Please design the part that clamps the front rubber blade of a robot's squeegee. The blade is 3 mm thick and 43 mm high, standing on the floor. It lies against the hollow side of a curved steel rib with a radius of 620 mm, over 30° to each side of the middle. The rib is 4 mm thick, begins 20 mm above the floor and has six M4 threads, 33 mm above the floor, at 4.8°, 15° and 25.2° each side. The blade has matching holes, and seven notches in its lower edge, 6 mm wide and 8 mm high, that let the water in. Your part goes on the blade's free face, under button-head screws 10 mm long. A flat beam begins 45 mm above the floor. The lowest 20 mm of the blade must bend freely. Blades wear and are changed on site, so your part comes off often. It is always wet with dirty water and detergent. One per machine, 300 a year.

Six screws alone would pinch the rubber at six points and let it ripple between them, where air would leak in and weaken the suction. Water is meant to pass this blade, but through its notches. A continuous strip spreads the clamping over gaps of 103 to 110 mm.

It is laser-cut from 1.5 mm stainless 304 and rolled to the blade's curve, 617 mm on its outer face. It therefore lies against the rubber before any screw is tight. At 1.5 mm it still follows the rib as the screws pull it in. Strip, blade and rib together take 8.5 mm of the 10 mm screw.

The strip is 20 mm high, from 23 to 43 mm above the floor. That leaves the lower 23 mm of the blade's free face clear, and 2 mm under the beam. The rib behind the blade begins at 20 mm, so the lowest 20 mm bend freely both ways, just as asked. The 4.5 mm holes sit at mid-height, and the strip runs over the full 60° of the blade, about 645 mm.

The part in CadQuery (millimetres):

```python
"""Front strap."""

import math
import cadquery as cq

BLADE_T = 3
STRAP_T = 1.5
BEAM_Z = 45
FRONT_ARC = (388, 620, 30)
BLADE_SCREW_Z, BLADE_SCREWS = 33, (-0.84, -0.5, -0.16, 0.16, 0.5, 0.84)


def sector(inner, outer, middle, half, origin):
    """A part of a ring, half degrees to each side of the direction middle."""
    angles = [math.radians(middle + k * half) for k in (-1, 0, 1)]
    a, b = [[(r * math.cos(t), r * math.sin(t)) for t in angles] for r in (outer, inner)]
    return (
        cq.Workplane("XY", origin=origin)
        .moveTo(*a[0])
        .threePointArc(a[1], a[2])
        .lineTo(*b[2])
        .threePointArc(b[1], b[0])
        .close()
    )


def curved_strip(arc, inner, outer, z0, z1, hole):
    crest, r, half = arc
    strip = sector(r + inner, r + outer, 90, half, (0, crest - r, z0)).extrude(z1 - z0)
    drill = cq.Workplane("XZ", origin=(0, crest, BLADE_SCREW_Z)).circle(hole / 2).extrude(10, both=True)
    for k in BLADE_SCREWS:
        strip = strip.cut(drill.rotate((0, crest - r, 0), (0, crest - r, 1), k * half))
    return strip


result = curved_strip(FRONT_ARC, -BLADE_T - STRAP_T, -BLADE_T, 23, BEAM_Z - 2, 4.5)
```
